Power, network and video enter a panning camera head at a fixed box on its base drum. Design the box; a separate lid closes it from below. Datum: pan axis, and the base's lowest face.

- Drum: 88 mm across, top at 57. Two M4 threads at height 43, 7 mm each side of the box's centreline. Lead window 16 wide, up to 36.
- Flange under it: 116 across, top at 17.5. Tips of 1/4-20 mounting screws may rise through it at radius 48, 45° each side of the centreline.
- Two sockets on one upright board, 56 x 30: centres 27 apart, barrels 23.6 across and 24 deep, flanges 26 wide and 31 high, M3 threads at upper left and lower right, 19 apart across and 24 in height.
- One video socket with a 3/8-32 thread, 10 long.
- A sensor vane stands at height 57: two M3 at radius 47, 23° and 33° off the centreline, both to the right as one faces the sockets. Its sensor sweeps past at 58.
- Camera sweep: stay within radius 104.
- Plugs get pulled and kicked, indoors.
- 200 a year.

Kicked plugs call for solid metal, and 200 a year for no tooling, so the box is milled from a 6061-T6 block and anodised. The upright corners of its room have radii of 4.5 and 8 mm for the cutters.

The sockets set the width: their flanges span 27 + 26 = 53 mm, and a corner radius of 4.5 mm beyond each end makes the room 62 wide, behind a 66 mm nose. The 56 mm board stands further in, where the room is 71 wide. The sockets are screwed to the inside of its 4 mm wall, so pulls and kicks go into metal and not into the board's solder. A recess of 1.7 mm sinks their screw heads.

The two M4 screws to the drum lie in line with the socket holes, so a key reaches them before the sockets go in. The video socket screws into a slanted cheek, left about 9 mm thick for its thread. The top ends at 57, 1 mm under the passing sensor, and carries the vane's threads. The sole passes 0.3 mm over the flange.

The model, in CadQuery:

```python
"""Connector box."""

import math
import cadquery as cq

EDGE = 0.5  # chamfer round the top


def polar(r, degrees):
    return (r * math.cos(math.radians(degrees)), r * math.sin(math.radians(degrees)))


def paired(*points):
    """Each point and its mirror image across y = 0."""
    return [(x, side * y) for x, y in points for side in (-1, 1)]


FLOOR_Z = 74  # underside of the housing
JOINT_GAP = 17  # from the housing down to the drum's top
PAN_VANE_ANGLE = 208
VANE_BOLT_R = 47
VANE_BOLTS = [polar(VANE_BOLT_R, PAN_VANE_ANGLE + a) for a in (-5, 5)]
SPIGOT_H = 11
FLANGE_D, FLANGE_T = 116, 6.5
FLANGE_TOP = SPIGOT_H + FLANGE_T
DRUM_D, DRUM_TOP = 88, FLOOR_Z - JOINT_GAP
WINDOW_W, WINDOW_TOP = 16, 36  # cable way from box to drum
BOX_SCREW_Z, BOX_SCREW_Y, BOX_WALL_X = 43, 7, -49  # a key reaches these screws through the sockets' holes
NOSE, CHEEK, HORN = (-92.5, 33), (-43.5, 57), (-33.5, 18)  # the nose is as wide as its two sockets need
BOX_CORNERS = [HORN, (*CHEEK, 8), (*NOSE, 3)]
LID_TOP = 19.5
LID_STEP_X = -69
LID_STEP_Z = 22
SOLE_D = FLANGE_D + 0.4
SOLE_Z = FLANGE_TOP + 0.3
BOX_ROOF = DRUM_TOP - 2.5
SOCKET_Y = 13.5
SOCKET_Z = 38.5
BOX_WALL = 4
SOCKET_X, NOSE_RECESS = NOSE[0] + BOX_WALL, (56, 30.6, 1.7)  # the recess sinks the sockets' screws
BOX_ROOM = [(BOX_WALL_X, 15, 8), (-41, 32, 4.5), (-43, 41, 4.5), (-58, 41, 8), (-70, 31, 8), (SOCKET_X, 31, 4.5)]
D_HOLE = 24
D_BOLTS = [(-9.5, -12), (9.5, 12)]
BNC_D = 9.525
BNC_Z = 42
CHEEK_WAY = cq.Vector(NOSE[0] - CHEEK[0], NOSE[1] - CHEEK[1], 0).normalized()
CHEEK_FACING = cq.Vector(CHEEK_WAY.y, -CHEEK_WAY.x, 0)
VIDEO_SOCKET = cq.Plane(cq.Vector(*CHEEK, BNC_Z) + CHEEK_WAY * 17, CHEEK_WAY, CHEEK_FACING)
LID_BOLTS = paired((-65, 41), (-47.5, 46.5))


def symmetric_prism(half, z0, z1):
    """A prism whose outline has these corners, (x, y) or (x, y, radius), in its upper half."""
    corners = half + [(c[0], -c[1], *c[2:]) for c in half[::-1]]
    body = cq.Workplane("XY", origin=(0, 0, z0)).polyline([c[:2] for c in corners]).close().extrude(z1 - z0)
    for x, y, radius in (c for c in corners if len(c) == 3):
        corner = cq.selectors.NearestToPointSelector((x, y, (z0 + z1) / 2))
        body = body.edges("|Z").edges(corner).fillet(radius)
    return body


def block(x0, x1, y0, y1, z0, z1):
    return cq.Workplane("XY", origin=(x0, y0, z0)).box(x1 - x0, y1 - y0, z1 - z0, centered=False)


def m3_thread(depth):
    """Cutter for a blind M3 thread, from its mouth at the origin down to the drill's point."""
    r, drill_r, drill_depth = 3 / 2, 2.5 / 2, depth + 2 * 0.5
    return (
        cq.Workplane("XZ")
        .polyline([
            (0, 0),
            (r, 0),
            (r, -depth),
            (drill_r, -depth),
            (drill_r, -drill_depth),
            (0, -drill_depth - 0.18 * 2 * drill_r),
        ])
        .close()
        .revolve(360, (0, 0, 0), (0, 1, 0))
    )


# body, hollowed to fit the drum
drum = cq.Workplane("XY", origin=(0, 0, SOLE_Z - 1)).circle(DRUM_D / 2).extrude(DRUM_TOP - SOLE_Z + 2)
box = symmetric_prism(BOX_CORNERS, SOLE_Z, DRUM_TOP).cut(drum)
box = box.edges("|Z").edges(">X").fillet(1)
box = box.faces(">Z").edges().chamfer(EDGE)

# only the sole reaches below the lid's top
around_sole = (
    cq.Workplane("XY", origin=(0, 0, SOLE_Z))
    .circle(FLANGE_D)
    .circle(SOLE_D / 2)
    .extrude(LID_TOP - SOLE_Z)
)
box = box.cut(around_sole)
box = box.cut(block(NOSE[0] - 1, LID_STEP_X, -FLANGE_D, FLANGE_D, LID_TOP - 1, LID_STEP_Z))

# room and cable way
box = box.cut(symmetric_prism(BOX_ROOM, SOLE_Z, BOX_ROOF))
box = box.cut(block(BOX_WALL_X - 1, 0, -WINDOW_W / 2, WINDOW_W / 2, SOLE_Z, WINDOW_TOP))

# power and network sockets in the nose
nose_face = cq.Workplane("YZ", origin=(NOSE[0], 0, SOCKET_Z))
box = box.cut(nose_face.rect(*NOSE_RECESS[:2]).extrude(NOSE_RECESS[2]).edges("|X").fillet(3.5))
box = box.cut(nose_face.pushPoints([(-SOCKET_Y, 0), (SOCKET_Y, 0)]).circle(D_HOLE / 2).extrude(BOX_WALL))
socket_bolts = [(side * SOCKET_Y + y, z) for side in (1, -1) for y, z in D_BOLTS]
box = box.cut(nose_face.pushPoints(socket_bolts).circle(3.4 / 2).extrude(BOX_WALL))

# video socket in the cheek
box = box.cut(cq.Workplane(VIDEO_SOCKET).circle(BNC_D / 2).extrude(-14))

# screws into the drum
box = box.cut(
    cq.Workplane("YZ", origin=(BOX_WALL_X, 0, BOX_SCREW_Z))
    .pushPoints([(-BOX_SCREW_Y, 0), (BOX_SCREW_Y, 0)])
    .circle(4.5 / 2)
    .extrude(6)
)

# threads for the lid and the vane
for x, y in LID_BOLTS:
    box = box.cut(m3_thread(9).rotate((0, 0, 0), (1, 0, 0), 180).translate((x, y, LID_TOP)))
for x, y in VANE_BOLTS:
    box = box.cut(m3_thread(7).translate((x, y, DRUM_TOP)))

result = box
```
